- Slides an ankle drive along two parallel rods to set shank length, and houses the lock. Datum: the outer rod's axis.
- Rods: 18 mm, and 12 mm at 82 mm inboard. The outer runs in two flanged bushes, 20 mm outside, 12 long.
- Lock: an M8 lever from the front, 18 mm inboard, draws in a conical cotter, 21 mm across. This wedges between the outer rod and an 8 mm pin that reaches across to the inner rod. A 10.8 mm spring lifts the cotter.
- Each rod is pressed with up to 4.4 kN.
- A 25 mm wide scale passes in front, 42 to 67 mm inboard.
- Drive plate: 19 mm outboard; two M6 with 8 mm dowels, 19 mm behind the rods, 34 apart.
- Side plate: edge 26 mm behind the rods, 62 mm inboard; M5 at ±9 and ±19 in height.
- Foot load pulls the inner rod with 1,760 N.
- 60 a year, both legs.

The lock works only if both rods run parallel, so one block holds everything: 6061, milled to 113 x 39 x 50 mm, with both rod ways cut in one set-up. It is anodised, because the inner rod slides in it without a bush.

The outer rod guides, in a bush at each end. The inner one runs in a slot 12.2 mm wide and 13.6 long, which forgives an error in spacing; the pin presses it on the slot's inner end. The cotter's 22 mm bore cuts 3 mm into the bushes' bore, so that its cone reaches the rod.

A gap 28 mm wide lets the scale pass. It leaves a web 16 mm thick, and that is the weak spot. The pin's 4.4 kN acts 18 mm in front of the web's middle: 79 N m. Beside the four screw holes 28 mm of height remain, so the web sees about 76 MPa from the lock. The foot's 1,760 N pulls 20 mm inboard of these holes: 35 N m on edge, which adds 10 MPa, and 32 N m of twist, which with the pull itself makes 10 to 20 MPa of shear. Together that stays below 100 MPa, and 6061-T6 yields at 240.

CAD program (build123d, mm):

```python
"""Ankle guide, drawn for the left leg. x runs outboard, y backward and z up from mid-height; the brief's datum, the outer rod's axis, stands at x = 300, y = -66."""

import math
from build123d import *

CLEAR = {3: 3.4, 4: 4.5, 5: 5.5, 6: 6.6, 8: 9, 10: 11, 16: 17.5}  # ISO 273 clearance holes
SIDE_X = 198
SIDE_T = 8
ANKLE_SIDE_X = 232
ANKLE_SIDE_T = 12
ANKLE_DRIVE_X = 319
ROD_Y, OUTER_ROD, INNER_ROD = -66, (300, 18), (218, 12)  # x, diameter
SLIDE_BUSH, ROD_SLOT = (18, 20, 12), (13.6, 12.2)  # the outer rod guides; the inner one runs in a slot, whose inner end is its seat
COTTER_BORE = 22
COTTER_L = 16
COTTER_PROUD = 1
COTTER_SPRING, SPRING_SEAT = (9.2, 10.8, 8), 11.5  # bore, outside, fitted length; it lifts the cotter as the lever opens
CLAMP_PIN_BORE = 8.2
GUIDE_Y = (-79, -40)
GUIDE_H = 50
GUIDE_GAP = (232, 260)
GUIDE_FLOOR = -56
LEVER_X = 282
TAIL_Z = -103
DOWEL_BUSH = (6.4, 8, 12)
DOWEL_BUSH_SEAT = 6
GUIDE_SCREWS, ANKLE_SIDE_SCREW_Z = [(-47, -17), (-47, 17)], (-19, -9, 9, 19)
COTTER_Y = GUIDE_Y[0] - COTTER_PROUD
SPRING_FLOOR = COTTER_Y + COTTER_L + COTTER_SPRING[2]
X, Y, Z = Vector(1, 0, 0), Vector(0, 1, 0), Vector(0, 0, 1)
UP = (Align.CENTER, Align.CENTER, Align.MIN)


def at_x(x, points):
    return [(x, y, z) for y, z in points]


def taut(chain, closed):
    """Lines and arcs of a string led anticlockwise round circles; a negative radius turns it the other way."""
    runs = []
    for a, b in zip(chain, chain[1:] + chain[:closed]):
        turn = math.atan2(b[1] - a[1], b[0] - a[0]) - math.acos((a[2] - b[2]) / math.dist(a[:2], b[:2]))
        out = Vector(math.cos(turn), math.sin(turn))
        runs.append(Edge.make_line(Vector(a[:2]) + out * a[2], Vector(b[:2]) + out * b[2]))
    edges = []
    for run, after in zip(runs, runs[1:] + runs[:closed]):
        edges += [run, Edge.make_tangent_arc(run @ 1, run % 1, after @ 0)]
    return edges if closed else edges + runs[-1:]


def outline(chain):
    return Face(Wire(taut(chain, True)))


def block(x, y, z, mode=Mode.ADD):
    with Locations((min(x), min(y), min(z))):
        Box(abs(x[1] - x[0]), abs(y[1] - y[0]), abs(z[1] - z[0]), align=Align.MIN, mode=mode)


def span(size, middle=0):
    return middle - size / 2, middle + size / 2


def pegs(points, way, d, length, mode=Mode.ADD):
    with Locations(*[Plane(origin=p, z_dir=way) for p in points]):
        Cylinder(d / 2, length, align=UP, mode=mode)


def holes(points, way, d, depth):
    pegs(points, way, d, depth, Mode.SUBTRACT)


def prism(face, plane, reach, mode=Mode.ADD):
    extrude(plane.offset(reach[0]) * face, amount=reach[1] - reach[0], dir=plane.z_dir, mode=mode)


def rod_slot():
    (length, width), x = ROD_SLOT, INNER_ROD[0]
    return outline([(end, ROD_Y, width / 2) for end in (x, x + length - width)])


def guide_features(end, dowels, screws):
    """It slides on two bushes. The lever draws the floating cotter in between the outer rod and the pin, whose nose locks in a pocket of the inner rod and presses it on its seat."""
    block(GUIDE_GAP, (GUIDE_Y[0], GUIDE_FLOOR), span(GUIDE_H), Mode.SUBTRACT)
    holes([(OUTER_ROD[0], ROD_Y, TAIL_Z)], Z, SLIDE_BUSH[1], GUIDE_H - TAIL_Z)
    prism(rod_slot(), Plane.XY, span(GUIDE_H), Mode.SUBTRACT)
    holes([(LEVER_X, GUIDE_Y[0], 0)], Y, COTTER_BORE, COTTER_L + 2)
    holes([(LEVER_X, SPRING_FLOOR, 0)], -Y, SPRING_SEAT, COTTER_SPRING[2])
    holes([(LEVER_X, ROD_Y, 0)], Y, 8, 30)
    holes([(LEVER_X, ROD_Y, 0)], -X, CLAMP_PIN_BORE, LEVER_X - SIDE_X)
    holes(at_x(end, dowels + screws), -X, 6, 22)
    holes(at_x(end, dowels), -X, DOWEL_BUSH[1], DOWEL_BUSH_SEAT)


with BuildPart() as guide:
    block((SIDE_X + SIDE_T, ANKLE_DRIVE_X), GUIDE_Y, span(GUIDE_H))
    guide_features(ANKLE_DRIVE_X, GUIDE_SCREWS, [])
    holes([(ANKLE_SIDE_X + ANKLE_SIDE_T / 2, GUIDE_FLOOR, z) for z in ANKLE_SIDE_SCREW_Z], Y, CLEAR[5], 20)

result = guide.part
```
